The back of our oil tank has a 160 mm round opening for cleaning. I need the cover that closes it.

Take the opening's centre as datum. Eight M6 weld studs, 16 long, stand on a 190 circle, the first 22.5° from the horizontal. A rubber gasket lies on the wall from 160 to 220 diameter and is 2 mm thick when squeezed. Each stud gets a 1.6 mm washer and a locking nut up to 8 mm high. A weld seam runs across the wall 120 below the centre, and the cover must stay off it. Oil stands 142 mm above the centre, at up to 60 °C. The cover comes off at every cleaning, in a dusty hall. The tank itself is cut from 3 mm stainless 304. 300 a year.

The oil hardly loads this cover: 1.2 kPa on a 160 mm opening is 24 N. Its real work is to spread the pull of eight nuts over the gasket.

A flat disc does that. It is cut by laser from the tank's own 3 mm stainless 304, so it needs no second sheet, no coating and no fold. Its 220 diameter covers the whole gasket and ends 10 mm short of the weld seam.

The thickness also suits the studs: 2 of gasket, 3 of cover, 1.6 of washer and up to 8 of nut make at most 14.6, which leaves at least 1.4 of the 16 mm stud showing. The eight holes are 6.6, and as they are evenly spaced the cover goes on in any of eight positions, either face out.

The model, in FreeCAD:

```python
"""Clean-out cover. The origin lies on the opening's axis, in the face on the gasket, 2 mm off the wall; x is horizontal and z points out of the tank."""

import FreeCAD as App
import Part
from FreeCAD import Vector
from math import cos, radians, sin

CLEAR = {3: 3.4, 4: 4.5, 5: 5.5, 6: 6.6, 8: 9, 10: 11, 16: 18.5}
SHEET = 3
HATCH_PCD = 190
HATCH_D = 220
HATCH_STUD_COUNT = 8


def polar(r, angle):
    return r * cos(radians(angle)), r * sin(radians(angle))


def circle_of(d, count, start=0):
    return [polar(d / 2, start + 360 * k / count) for k in range(count)]


HATCH_STUDS = circle_of(HATCH_PCD, HATCH_STUD_COUNT, 180 / HATCH_STUD_COUNT)


def hatch_disc(hole_d):
    disc = Part.makeCylinder(HATCH_D / 2, SHEET)
    holes = [Part.makeCylinder(hole_d / 2, SHEET + 2, Vector(x, y, -1)) for x, y in HATCH_STUDS]
    return disc.cut(holes)


result = hatch_disc(CLEAR[6])
Part.show(result)
```
